A hand controller's black top needs a coloured label that sets off its keys and can be wiped clean. The top's flat field is 87.6 x 31.6 mm with round ends, and beyond it the surface curves away. From its middle, 8 mm keys stand at (−9, ±6.5) and (3, 0), a 13 mm stop key at (21, 0), and a 3 mm lamp opening at (35, 8). The keys rise 2 mm above the surface, move up and down, and pass through holes 0.6 mm wider than themselves. Patients press them many times a day. 1,200 labels are needed a year.

The keys come through the label, so it never flexes and only has to stick, stay flat and resist wiping. Self-adhesive PET film, 0.3 mm thick, does that, and leaves 1.7 mm of each key standing proud for the finger to find.

The outline is 86.8 x 30.8 mm with round ends. That stops 0.4 mm inside the flat field all round. If it ran onto the curve, the film's stiffness would lift its edge.

The key holes are 8.6 and 13.6 mm, the same as those in the case, so the film never drags on a moving key. The lamp has its own 3 mm hole. The narrowest strip, between that hole and the edge, is still 3.3 mm wide, enough to peel and place without tearing. Outline and holes are cut in one stroke of the die, which keeps them in register.

CAD program (CadQuery, mm):

```python
"""Key face."""

import cadquery as cq

HANDSET_L = 96
HANDSET_W = 40
KEYS = {"UP": ((-9, 6.5), 8, 5), "DOWN": ((-9, -6.5), 8, 5), "AUTO": ((3, 0), 8, 5), "STOP": ((21, 0), 13, 2.5)}  # place, diameter, height of its switch
KEY_GAP = 0.3
LAMP_AT = (35, 8)
LAMP_HOLE = 3
FACE_T = 0.3
FACE_MARGIN = 4.6

face = (
    cq.Workplane("XY")
    .slot2D(HANDSET_L - 2 * FACE_MARGIN, HANDSET_W - 2 * FACE_MARGIN)
    .extrude(FACE_T)
)
for at, d, _ in KEYS.values():
    face = face.cut(cq.Workplane("XY").center(*at).circle(d / 2 + KEY_GAP).extrude(FACE_T))
face = face.cut(cq.Workplane("XY").center(*LAMP_AT).circle(LAMP_HOLE / 2).extrude(FACE_T))

result = face
```
